- Keeps a 4 kg battery pack from jumping when the vehicle crosses a sill. The pack must still slide out lengthwise beneath it.
- Datum: the deck's top face, on the centreline of the slot through which the pack rises.
- Pack: 89 mm wide, top 12.7 mm above the deck.
- A foam pad, 60 mm across the pack and 26 mm along it, fills 2.7 mm above the pack.
- Slot: 97.4 mm wide.
- Fixing points: one M6 screw on each side, 64 mm from the centreline, through the deck into nuts below.
- Load: 118 N upward, the pack at 3 g.
- Dry, indoors. 3,000 a year.

A bridge over the pack, standing on the deck at both sides, holds it down and leaves its path free. I cut it from 2 mm 5052 sheet and bend it to a hat; four bends need no tool of their own.

The underside stands 15.4 mm above the deck: 12.7 mm of pack and 2.7 mm of pad. Inside, the hat is 94.4 mm wide, which clears the pack by 2.7 mm a side. The width of 30 mm carries the 26 mm pad with 2 mm to spare at each edge.

The pad spreads the load over 60 mm, so each half, 59 N, acts 15 mm from the middle. With the screws at 64 mm, the middle sees 59 N x 49 mm = 2.9 N·m. On a section modulus of 20 mm³ that is 145 MPa, below the sheet's yield of about 190.

The flanges end 72 mm from the middle. Their holes are 7.6 mm for M6, because four bends add up their errors.

CAD program (build123d, mm):

```python
"""Battery strap. x runs across the pack from the slot's centreline; z = 0 is the bridge's underside, 15.4 mm above the deck's top face."""

import math
from build123d import *

CLEAR = {3: 3.4, 4: 4.5, 5: 5.5, 6: 6.6}  # clearance holes, ISO 273 medium
SUNK = 2.24  # head of an ISO 10642 screw, in diameters
WALL = 3  # base shells


def sin(degrees):
    return math.sin(math.radians(degrees))


def tan(degrees):
    return math.tan(math.radians(degrees))


SKIRT_Z = 40


def block(x=(-600, 600), y=(-600, 1600), z=(-600, 1600)):
    return Solid.make_box(x[1] - x[0], y[1] - y[0], z[1] - z[0], Plane((x[0], y[0], z[0])))


def rounded(points, z=0):
    """A closed outline through (x, y) or (x, y, corner radius)."""
    corners = []
    for before, here, after in zip(points[-1:] + points[:-1], points, points[1:] + points[:1]):
        p = Vector(*here[:2], z)
        a, b = ((Vector(*q[:2], z) - p).normalized() for q in (before, after))
        r, half = (here[2] if len(here) > 2 else 0), a.get_angle(b) / 2
        corners.append([p + a * r / tan(half), p + (a + b).normalized() * (r / sin(half) - r), p + b * r / tan(half)] if r else [p])
    edges = []
    for here, after in zip(corners, corners[1:] + corners[:1]):
        if len(here) > 1:
            edges.append(Edge.make_three_point_arc(*here))
        if (after[0] - here[-1]).length > 1e-6:
            edges.append(Edge.make_line(here[-1], after[0]))
    return Wire(edges)


def both_sides(half):
    """The whole of an outline whose right half is given."""
    return half + [(-p[0], *p[1:]) for p in reversed(half)]


K_FACTOR = 0.38


def allowance(t, angle=90):
    """The flat length of a bend whose inner radius is one thickness."""
    return math.radians(abs(angle)) * t * (1 + K_FACTOR)


def bend(start, way, angle):
    """A bend that begins start from the origin along way (degrees in the flat); a positive angle folds up."""
    return dict(start=start, way=way, angle=angle)


def flat_of(sheet):
    with BuildSketch() as flat:
        add(Face(rounded(sheet["outline"])))
        for window in sheet.get("windows", ()):
            add(Face(window), mode=Mode.SUBTRACT)
        holes = [h for kind in ("holes", "drilled", "tapped", "reamed", "dowels") for h in sheet.get(kind, ())] + [(x, y, CLEAR[m]) for x, y, m in sheet.get("sunk", ())]
        for d in {h[2] for h in holes}:
            with Locations(*[h[:2] for h in holes if h[2] == d]):
                Circle(d / 2, mode=Mode.SUBTRACT)
    return flat.sketch.face()


def fold(b, t):
    """How a bend moves its leg: back by the allowance, then round this axis."""
    frame = Rot(0, 0, b["way"]) * Pos(b["start"], 0)
    return Vector(-allowance(t, b["angle"]), 0).rotate(Axis.Z, b["way"]), Axis((0, 0, 2 * t if b["angle"] > 0 else -t), (0, -math.copysign(1, b["angle"]), 0)).located(frame)


DECK_Z = 193
SKIRT_TOP, PLATE_T = SKIRT_Z + 1 + WALL, 6
PLATE_Z = SKIRT_TOP + PLATE_T
BATTERY = dict(w=89, length=240, h=150, y=45)  # on its long edge, so that it passes the door
PAD = dict(length=60, width=26, t=3, fitted=2.7)  # soft foam, 25 kPa at a quarter, faced with slip film: the pack slides out with 20 N
BOX = dict(t=3, inside=BATTERY["w"] / 2 + PAD["fitted"], y=54, floor=14, screw=64, tip=74)
BOX_TABS = [(-176, -164, -153), (-74, -51, -42), (42, 51, 74), (153, 164, 176)]  # along a side: from, screw, to
STRAP = dict(t=2, width=30, y=BOX["y"] + BOX_TABS[2][1], tip=72)
BATTERY_Z = PLATE_Z + BOX["t"] + PAD["fitted"]
BATTERY_TOP = BATTERY_Z + BATTERY["h"]


def battery_strap_sheet():
    s, t = STRAP, STRAP["t"]
    first = BOX["inside"] - t
    second = first + allowance(t) + BATTERY_TOP + PAD["fitted"] - DECK_Z - 3 * t
    flange = lambda x: second + allowance(t) + x - first - 3 * t
    bends = [bend(start, way, angle) for start, angle in ((second, 90), (first, -90)) for way in (0, 180)]
    return dict(t=t, outline=both_sides([(flange(s["tip"]), k * s["width"] / 2, 3) for k in (-1, 1)]), holes=both_sides([(flange(BOX["screw"]), 0, CLEAR[6] + 1)]), bends=bends)


sheet = battery_strap_sheet()

t = sheet["t"]
blank = Solid.extrude(flat_of(sheet), (0, 0, t))
for b in sorted(sheet.get("bends", ()), key=lambda b: -b["start"]):
    frame, (shift, axis) = Rot(0, 0, b["way"]) * Pos(b["start"], 0), fold(b, t)
    root, leg = blank & frame * block((-900, 0)), blank & frame * block((allowance(t, b["angle"]), 900))
    ends = [f for f in root.faces().filter_by(GeomType.PLANE) if abs(Plane(frame).to_local_coords(f.center()).X) < 1e-5]
    blank = root.solid().fuse(*[Solid.revolve(f, abs(b["angle"]), axis) for f in ends], *[s.translate(shift).rotate(axis, abs(b["angle"])) for s in leg.solids()])
with BuildPart() as piece:
    add(blank)
    for x, y, m in sheet.get("sunk", ()):
        with Locations((x, y, t)):
            CounterSinkHole(CLEAR[m] / 2, SUNK * m / 2, t, 90)

result = piece.part
```
